The rollers and idlers of a tracked crawler are filled with gear oil and turn on fixed 20 mm axles. At each end a metal face seal (32 bore, 48 seat, 14 mm fitted length) keeps the oil in, and this part carries the seal's standing ring. Measured from the steel cheek at the axle's end, the seal fills the space from 7 to 21 mm, the wheel's own face stands at 14.5, and the 30 mm head of its bronze bush ends at 7.2 and passes side thrust to this part; on the rollers a rim of 58 mm bore reaches over it to 2 mm from the cheek. Outside is gritty sludge under up to 30 m of water. We need 960 a year.

The part has to seal on the axle, centre the ring and take thrust. I turn it from C45 bar, with bore and seat in one chucking so that the standing ring runs true to the axle. The bore is 19.96 mm, 0.04 under the axle, and is pressed on oil-tight, so it needs no O-ring.

The back is 7 mm thick and fills the space from cheek to seal, so the bush's thrust goes straight through it into the cheek. The seat is 48 mm across and 6.5 deep. Its lip ends 13.5 mm from the cheek, 1 mm short of the wheel's face, and that narrow gap keeps coarse grit off the seal. At 54 mm outside, the lip is 3 mm thick and runs 2 mm inside the roller's rim. The edges of bore and seat are chamfered for the press fit and the seal's rubber. The part is zinc-plated.

CAD program (CadQuery, mm):

```python
"""Seal spacer. z = 0 is the floor of the seal's seat; the cheek is at z = 7, and the wheel lies toward -z."""

import cadquery as cq

AXLE_D = 20
WHEEL_SEAL, SPACER_D, SPACER_BACK, LABYRINTH = (32, 48, 14), 54, 7, 1  # metal face seal: bore, seat and fitted length

SEAL_SEAT = WHEEL_SEAL[2] / 2 - LABYRINTH / 2

inner, seat, outer = AXLE_D / 2 - 0.02, WHEEL_SEAL[1] / 2, SPACER_D / 2

# pressed oil-tight on the axle; it holds the seal's standing ring
part = (
    cq.Workplane("XZ")
    .polyline([
        (inner, 0.5), (inner + 0.5, 0),
        (seat, 0),
        (seat, -SEAL_SEAT + 0.5), (seat + 0.5, -SEAL_SEAT),
        (outer - 0.5, -SEAL_SEAT), (outer, -SEAL_SEAT + 0.5),
        (outer, SPACER_BACK - 1), (outer - 1, SPACER_BACK),
        (inner + 0.3, SPACER_BACK), (inner, SPACER_BACK - 0.3),
    ])
    .close()
    .revolve(360, (0, 0), (0, 1))
)

result = part
```
